The lid of a stirred resin tank also carries the stirrer's gearmotor. Seen from above, with the shaft as origin, the motor's 90 mm square body is centred at (0, -18), with M6 screws 36.8 mm to each side of that centre in x and y. A 34 mm pilot surrounds the shaft. The motor weighs 4.6 kg and twists with up to 19 N m. The tank's rim is 244 mm outside, with notches 5 mm wide and 16 mm deep at 55°, 120° and 185° for stopping that twist. A switch face at 128 mm radius, at 105°, watches the lid. Two handles, 104 mm long in x, sit at y = ±85. Resin is poured in through an opening closed by a stock plug for a 56 mm hole, with the motor in place. The stirrer's blades sweep out to 97.5 mm radius, their tops 181 mm below the lid's inner face. 120 a year.

A round cap with a skirt is natural work for spinning, here in 2 mm stainless steel 304, which resin does not harm and which can be polished. The skirt is 248 mm inside, 2 mm clear of the rim all round, and the lid is 20 mm high overall.

The skirt has three 5.4 mm holes for M4 clinch nuts, 10 mm below the inner face. That leaves 8 mm from their centres to the skirt's edge, where M4 clinch nuts need about 6.9 mm if the edge is not to bulge; 12 mm down they would have only 6 mm. Screws in them reach into the notches as pins and stay 4 mm above the notch floors, so the lid still rests on the rim. If one pin takes all the torque, it sees 19 / 0.122 = 156 N.

The centre hole is 34.5 mm and locates the motor's pilot. The filler hole is at (-82, 38), where its edge is more than 10 mm from the motor's body and clear of the handles. Without a guard, a hand could pass through it with the plug out and reach the turning blades, and the switch would not notice. So two 3 mm stainless rods are welded under the hole, side by side at 21 mm and square to the lid's radius. They pass 12 mm below the inner face, clear of the plug, and their ends are bent up to that face beside the hole, at most 107 mm from the shaft and so clear of the rim. The gap between the rods is 18 mm; from a rod to the hole's edge, 17.5 mm across and 12 mm up, it is √(17.5² + 12²) - 1.5 = 19.7 mm. Gaps up to 20 mm stop a hand at the roots of its fingers, and ISO 13857 asks for 120 mm behind them; the blades are 181 - 13.5 = 167.5 mm below the rods. The skirt's outside lies at 126 mm radius, which leaves 2 mm to the switch.

CAD program (CadQuery, mm):

```python
"""Resin lid. Drawn as it is spun, its skirt up."""

import math
import cadquery as cq

CLEAR = {2.5: 2.9, 3: 3.4, 4: 4.5, 5: 5.5, 6: 6.6, 8: 9}  # ISO 273 medium
CLINCH = {3: (4.2, 6.3, 1.5), 4: (5.4, 7.9, 2), 6: (8.7, 11, 4)}  # self-clinching nuts: hole, body, height
RESIN = dict(y=365, d=244, top=1090, rim=284, cone=200)
LID_T, LID_H, LID_R, LID_PLAY, LID_SCREW_Z, LID_SCREW_ANGLES = 2, 20, 2, 2, 10, (55, 120, 185)  # M4 clinch nuts need 6.9 mm to the skirt's edge
FILLER_AT, FILLER_D = (-82, 38), 56  # behind the gearmotor
GUARD_D, GUARD_L, GUARD_Z, GUARD_PITCH = 3, 64, 12, 21  # rods under the filler hole that keep hands from the blades
GEARHEAD_CIRCLE = 104
GEARHEAD_PILOT = 34
GEARHEAD_OFFSET = 18  # of a 5GU gearhead's shaft from the middle of its bolts
LID_HOLE = GEARHEAD_PILOT + 0.5


def spun_lid(r, hole, radius, t):
    """The spun lid about z, from the radius of its inside."""
    top = LID_H - t
    return (
        cq.Workplane("XZ")
        .moveTo(hole / 2, 0)
        .lineTo(r - radius, 0)
        .tangentArcPoint((r, radius), relative=False)
        .lineTo(r, top)
        .lineTo(r + t, top)
        .lineTo(r + t, radius)
        .tangentArcPoint((r - radius, -t), relative=False)
        .lineTo(hole / 2, -t)
        .close()
        .revolve(360, (0, 0), (0, 1))
    )


def bent_rod(d, length, height):
    """A rod along x, both ends bent down to z = 0."""
    x, r = length / 2, 1.5 * d
    path = (
        cq.Workplane("XZ")
        .moveTo(-x, 0)
        .lineTo(-x, height - r)
        .tangentArcPoint((-x + r, height), relative=False)
        .lineTo(x - r, height)
        .tangentArcPoint((x, height - r), relative=False)
        .lineTo(x, 0)
    )
    return cq.Workplane("XY", origin=(-x, 0, 0)).circle(d / 2).sweep(path)


GUARD_TURN = 90 + math.degrees(math.atan2(-FILLER_AT[1], FILLER_AT[0]))  # square to the lid's radius

inside_r = RESIN["d"] / 2 + LID_PLAY
filler = (FILLER_AT[0], -FILLER_AT[1], 0)

gearhead_bolts = (
    cq.Workplane("XY", origin=(0, GEARHEAD_OFFSET, 0))
    .polarArray(GEARHEAD_CIRCLE / 2, 45, 360, 4)
    .circle(CLEAR[6] / 2)
    .extrude(-LID_T)
)
filler_hole = cq.Workplane("XY", origin=filler).circle(FILLER_D / 2).extrude(-LID_T)
screw_hole = (
    cq.Workplane("YZ", origin=(inside_r + LID_T, 0, LID_SCREW_Z))
    .circle(CLINCH[4][0] / 2)
    .extrude(-(LID_T + 1))
)

part = spun_lid(inside_r, LID_HOLE, LID_R, LID_T).cut(gearhead_bolts).cut(filler_hole)
for a in LID_SCREW_ANGLES:
    part = part.cut(screw_hole.rotate((0, 0, 0), (0, 0, 1), -a))

# welded on after spinning
rod = bent_rod(GUARD_D, GUARD_L, GUARD_Z)
for s in (-1, 1):
    part = part.union(
        rod.translate((0, s * GUARD_PITCH / 2, 0))
        .rotate((0, 0, 0), (0, 0, 1), GUARD_TURN)
        .translate(filler)
    )

result = part
```
